The last gear of a servo turns the customer's arm with 2.07 N m at stall. Heights count up its axis from the underside of the lower bearing. That bearing, 6 x 10 x 2.5, stands on a fixed spigot with its outer ring free to turn with the gear; an equal one at 9.9 to 12.4 has its outer ring fixed. A 10-tooth pinion of module 0.5 (profile shift 0.45), 11 mm away and toothed from 2.05 to 5.5, drives it at 33:10; from 5.5 up a 14.5 mm wheel turns on the pinion's axis. The arm needs a standard 25-tooth spline, 5.9 across, from 13.4 to 17.4, and an M3 screw. A block of hard polyurethane (64 Shore D), 3.4 x 4.8 x 2.6, takes the rotation to a sensor from 2.7 up. Housing stops from 5.7 up, outside a radius of 4.5, limit travel to 95 degrees each way. Yearly need: 50,000.

Spline, wheel and stop share one torque path, and the bearing seats and the block's pocket must run true to them, so they are one piece. An off-centre pin and a blind oblong pocket are slow to cut, and at 50,000 a year metal injection moulding forms them with the teeth.

The tooth force is 2.07 N m / 8.44 mm = 245 N on a 3.1 mm face. That calls for 16MnCr5, case-hardened on the wheel, with full round tooth roots.

A 12 mm hub holds the lower bearing, and the pocket lies just above it. A 7 mm neck clears the neighbouring wheel. Both bearing seats are ground to slide by 0.01 mm.

The stop pin is 2.4 mm thick at a radius of 5.8 mm. At stall it takes 2.07 / 0.0058 = 357 N, and bends at about 450 MPa at its foot, which is filleted.

The M3 hole is tapped 6 mm deep. Round it, the spline's root sees about 82 MPa in torsion.

The model, in build123d:

```python
"""Output gear, upright on its axis. Z counts from the servo's base, so the underside of the lower bearing, the brief's zero, is at 23.1."""

import math
from typing import NamedTuple
from build123d import *

INNER_R = 0.3
SLIGHT_DRAFT = 0.6
FIT = 0.05  # what the neck narrows by, a side, toward the upper bearing; also the tolerance for picking edges
CAP_Z = 36.5
DECK_FLOOR_Z = 20
TAPER = 0.1  # a side, on bosses and cores


class Teeth(NamedTuple):
    """Involute spur teeth, 20 degrees; each is thinned by the backlash, topped is taken off their outside diameter,
    and moulded ones have a full round root of the height root_round."""
    module: float
    count: int
    shift: float
    backlash: float = 0.02
    topped: float = 0.0
    root_round: float = 0.0

    @property
    def tip_d(self):
        return self.module * (self.count + 2 + 2 * self.shift) - self.topped

    @property
    def root_d(self):
        return self.module * (self.count - 2.5 + 2 * self.shift)


PRESSURE_ANGLE = 20
OUTPUT_WHEEL = Teeth(0.5, 33, 0.09, topped=0.09, root_round=0.2)
FIRST_WHEEL_T = 0.9
SECOND_WHEEL_T = 1.7
OUTPUT_WHEEL_T = 3.1
WHEEL_GAP, THRUST_GAP, END_PLAY = 0.35, 0.05, 0.1  # between wheels that overlap, under a gear, and over the top one
BUSH_L = 1.8
CENTRE_BUSH_Z = DECK_FLOOR_Z
FIRST_Z = CENTRE_BUSH_Z + BUSH_L + THRUST_GAP
SECOND_Z = FIRST_Z + FIRST_WHEEL_T + WHEEL_GAP
THIRD_Z = SECOND_Z + SECOND_WHEEL_T + WHEEL_GAP
OUTPUT_WHEEL_TOP_Z = THIRD_Z + OUTPUT_WHEEL_T
LEAD_IN = 0.3
SPLINE_D, SPLINE_ROOT_D, SPLINE_TEETH, SPLINE_TOP_Z, SPLINE_BEVEL = 5.9, 5.25, 25, 40.5, 0.3  # standard 25T servo spline
SPLINE_LAND, SPLINE_ROOT_LAND, SPLINE_RUN_OUT = 0.16, 0.12, 0.5
HORN_THREAD, HORN_SINK_D = 3, 3.7  # M3 horn screw
HORN_THREAD_L, HORN_DRILL_D, HORN_DRILL_L, HORN_CORE_D, DRILL_POINT = 6, 2.5, 8, 2, 31
BEARING_BORE, BEARING_D, BEARING_W, UPPER_BEARING_Z, LOWER_BEARING_Z = 6, 10, 2.5, 33, SECOND_Z  # two open MR106
BEARING_SLIP = 0.01
RING_T, RING_RELIEF = 0.5, 0.2
OUTPUT_HUB_D, OUTPUT_NECK_D = 12, 7
OUTPUT_ANGLE = 90  # the tooth that has the gate faces away from the pinion
STOP_PIN_R, STOP_PIN_D, STOP_PIN_H = 5.8, 2.4, 2.9  # moulded in one with the gear
COUPLER_W = 3.4
COUPLER_L = 4.8
COUPLER_H = 2.6
COUPLER_R = 0.8
COUPLER_PRESS, COUPLER_Z = 0.08, LOWER_BEARING_Z + BEARING_W + RING_RELIEF  # tight in the gear, and as tight on the potentiometer's blade
UP = (Align.CENTER, Align.CENTER, Align.MIN)
DOWN = (Align.CENTER, Align.CENTER, Align.MAX)


def level(z):
    return Plane.XY.offset(z)


def edges_at(builder, z):
    """The edges that lie flat at a height."""
    return [e for e in builder.edges() if all(abs(v.Z - z) < FIT for v in e.vertices())]


def rise(run, angle):
    return run * math.tan(math.radians(angle))


def polar(r, angle):
    return r * math.cos(angle), r * math.sin(angle)


def flank(teeth, tip_d=None, thinner=0.0):
    """Radius and half angle of one tooth, from its root to its tip."""
    pressure = math.radians(PRESSURE_ANGLE)
    base, root, tip = teeth.module * teeth.count * math.cos(pressure) / 2, teeth.root_d / 2 + teeth.root_round, (tip_d or teeth.tip_d) / 2
    at_pitch = (math.pi / 2 + 2 * teeth.shift * math.tan(pressure) - (teeth.backlash + thinner) / teeth.module) / teeth.count
    start = max(base, root)
    radii = [root] * (root < base) + [start + (tip - start) * k / 4 for k in range(5)]
    rolls = [math.acos(min(base / r, 1)) for r in radii]
    return [(r, at_pitch + math.tan(pressure) - pressure - math.tan(a) + a) for r, a in zip(radii, rolls)]


def tooth_form(teeth, tip_d=None, thinner=0.0):
    """The outline of a gear, with a tooth on +X."""
    rows, pitch = flank(teeth, tip_d, thinner), 2 * math.pi / teeth.count
    (root, root_half), (tip, tip_half) = rows[0], rows[-1]
    with BuildSketch() as form:
        with BuildLine():
            for middle in (k * pitch for k in range(teeth.count)):
                for side in (-1, 1):
                    points = [polar(r, middle + side * half) for r, half in rows]
                    Spline(points[-5:])
                    if len(points) > 5:
                        Line(points[:2])
                ThreePointArc(polar(tip, middle - tip_half), polar(tip, middle), polar(tip, middle + tip_half))
                ThreePointArc(polar(root, middle + root_half), polar(teeth.root_d / 2, middle + pitch / 2), polar(root, middle + pitch - root_half))
        make_face()
    return form.sketch


def spline_form():
    pitch, tip, root = 2 * math.pi / SPLINE_TEETH, SPLINE_LAND / SPLINE_D, SPLINE_ROOT_LAND / SPLINE_ROOT_D
    tooth = [(SPLINE_ROOT_D / 2, root - pitch / 2), (SPLINE_D / 2, -tip), (SPLINE_D / 2, tip), (SPLINE_ROOT_D / 2, pitch / 2 - root)]
    with BuildSketch() as form:
        Polygon(*[polar(r, k * pitch + a) for k in range(SPLINE_TEETH) for r, a in tooth], align=None)
    return form.sketch


blank = False
stock = 0.0

journal_r, seat_r = (BEARING_BORE - BEARING_SLIP) / 2 + stock, (BEARING_D + BEARING_SLIP) / 2 - stock
seat_top, wheel_top, shoulder_z = LOWER_BEARING_Z + BEARING_W, OUTPUT_WHEEL_TOP_Z, UPPER_BEARING_Z - END_PLAY
ledge_r = BEARING_D / 2 - RING_T
with BuildPart() as gear:
    # Spline with bevelled tips
    with BuildSketch(level(CAP_Z)):
        add(spline_form())
    extrude(amount=SPLINE_TOP_Z - CAP_Z)
    with Locations((0, 0, SPLINE_TOP_Z)):
        Cone(SPLINE_D / 2 - SPLINE_BEVEL + SPLINE_TOP_Z - CAP_Z, SPLINE_D / 2 - SPLINE_BEVEL, SPLINE_TOP_Z - CAP_Z, align=DOWN, mode=Mode.INTERSECT)
    # Wheel
    with BuildSketch(level(THIRD_Z)):
        add(tooth_form(OUTPUT_WHEEL), rotation=OUTPUT_ANGLE)
    extrude(amount=OUTPUT_WHEEL_T, dir=(0, 0, 1))
    # Hub, neck and journal; the spline's grooves run out on the journal's lead-in
    with BuildSketch(Plane.XZ):
        Polygon((0, LOWER_BEARING_Z), (OUTPUT_HUB_D / 2, LOWER_BEARING_Z), (OUTPUT_HUB_D / 2, wheel_top), (OUTPUT_NECK_D / 2 + LEAD_IN, wheel_top),
                (OUTPUT_NECK_D / 2, wheel_top + LEAD_IN), (OUTPUT_NECK_D / 2 - FIT, shoulder_z), (journal_r, shoulder_z), (journal_r, CAP_Z - stock),
                (journal_r - stock - SPLINE_RUN_OUT, CAP_Z + SPLINE_RUN_OUT), (0, CAP_Z + SPLINE_RUN_OUT), align=None)
    revolve(axis=Axis.Z)
    # Seat for the lower bearing, and the pocket for the potentiometer's coupler
    with BuildSketch(Plane.XZ):
        Polygon((0, LOWER_BEARING_Z), (seat_r + stock + LEAD_IN, LOWER_BEARING_Z), (seat_r, LOWER_BEARING_Z + stock + LEAD_IN), (seat_r, seat_top),
                (ledge_r, seat_top), (ledge_r, COUPLER_Z), (0, COUPLER_Z), align=None)
    revolve(axis=Axis.Z, mode=Mode.SUBTRACT)
    with BuildSketch(level(COUPLER_Z)):
        RectangleRounded(COUPLER_W - COUPLER_PRESS, COUPLER_L - COUPLER_PRESS, COUPLER_R - COUPLER_PRESS / 2)
    extrude(amount=COUPLER_H, mode=Mode.SUBTRACT)
    chamfer([e for e in edges_at(gear, COUPLER_Z) if e.length < COUPLER_L], LEAD_IN)
    with Locations((0, STOP_PIN_R, wheel_top)):  # stop pin
        Cone(STOP_PIN_D / 2, STOP_PIN_D / 2 - rise(STOP_PIN_H, SLIGHT_DRAFT), STOP_PIN_H, align=UP)
    fillet([e for e in edges_at(gear, wheel_top) if e.geom_type == GeomType.CIRCLE and abs(2 * e.radius - STOP_PIN_D) < FIT], INNER_R)
    if blank:
        with Locations((0, 0, SPLINE_TOP_Z)):  # cored for the drill
            Cone(HORN_CORE_D / 2, HORN_CORE_D / 2 + TAPER, HORN_DRILL_L, align=DOWN, mode=Mode.SUBTRACT)
    else:
        # Tapped hole for the horn screw
        with BuildSketch(Plane.XZ):
            drilled_z, thread_z = SPLINE_TOP_Z - HORN_DRILL_L, SPLINE_TOP_Z - HORN_THREAD_L
            Polygon((0, drilled_z - rise(HORN_DRILL_D / 2, DRILL_POINT)), (HORN_DRILL_D / 2, drilled_z), (HORN_DRILL_D / 2, thread_z), (HORN_THREAD / 2, thread_z),
                    (HORN_THREAD / 2, SPLINE_TOP_Z - (HORN_SINK_D - HORN_THREAD) / 2), (HORN_SINK_D / 2, SPLINE_TOP_Z), (0, SPLINE_TOP_Z), align=None)
        revolve(axis=Axis.Z, mode=Mode.SUBTRACT)

result = gear.part
```
